A chamber door of about 11 t tilts on two trunnions, one on each flank. Each trunnion needs a seat on the door.

- The seat is fixed to the end of a box rib: a flat upright face of stainless steel, 245 high and 5 thick, on two level webs of 12 that stand 5 in from its upper and lower edges. The trunnion's axis is 2.5 above that face's lower edge.
- The trunnion has a shank of 100 and a collar 150 across and 8 thick, which lies against the seat's outer side.
- The bearing's middle is 105 from the rib's face, and its housing begins at 60.
- Worst load: the bearing pushes the trunnion up with 140 kN.
- Both trunnions must be in line across 4.6 m.
- A frame's deck lies 135 below the axis. Along the rib, 250 is free on either side.
- Two a year.

The bearing pushes up 105 outside the rib and tries to peel the seat off at the rib's lower edge: 140 x 0.105 = 14.7 kN m. The axis lies almost at that edge, so the plate has to reach upward and lean on the rib there. I take it 230 above the axis, onto the upper web, which leaves 12.5 of the rib's face for the upper weld. The pull at the lower edge is 14.7 / 0.23 = 64 kN. The hole interrupts the seam there and leaves two lengths of 118, so that is about 270 N per mm. The rib's face allows a fillet of 5, with a throat of 3.5: 77 MPa. The upward push itself is shared by the seam all round, 2 x 118 below, 2 x 232 at the sides and 340 on top, and adds 140 000 / (1040 x 3.5) = 38 MPa at right angles to the pull. Together that is 86 MPa, well under the 200 at which 304L yields.

It is 40 thick: the shank needs all the seat it can get, and with the collar this still leaves 12 to the bearing's housing. Below the axis it narrows to 200 and ends at 100, with rounded corners, 35 clear of the deck.

The material is 304L like the rib, so the weld is between equals. The outline is plasma-cut with the hole 10 small. Both holes are bored to 100 in one setting on the welded door, because no jig would keep them in line through that much welding.

The part in OpenSCAD (millimetres):

```openscad
// Trunnion plate.

$fn = 96;

TRUNNION_D = 100;
TRUNNION_PLATE_T = 40;

BOTTOM_CORNER = [100, -100];
SIDE_CORNER = [170, 0];
TOP_CORNER = [170, 230];
CORNER_R = 30;

eps = 0.01;

function both_sides(half) =
    concat(half, [for (i = [len(half) - 1 : -1 : 0]) [-half[i].x, half[i].y]]);

// Rounds the corner between a level bottom edge and the edge that rises to next.
function bottom_fillet(corner, next, r, steps = 24) =
    let (
        turn = atan2(next.y - corner.y, next.x - corner.x),
        centre = corner + [-r * tan(turn / 2), r]
    )
    [for (i = [0 : steps])
        let (a = -90 + turn * i / steps)
        centre + r * [cos(a), sin(a)]];

module trunnion_plate() {
    difference() {
        linear_extrude(TRUNNION_PLATE_T)
            polygon(both_sides(concat(
                bottom_fillet(BOTTOM_CORNER, SIDE_CORNER, CORNER_R),
                [SIDE_CORNER, TOP_CORNER]
            )));

        // both are bored in line on the welded door
        translate([0, 0, -eps])
            cylinder(d = TRUNNION_D, h = TRUNNION_PLATE_T + 2 * eps);
    }
}

trunnion_plate();
```
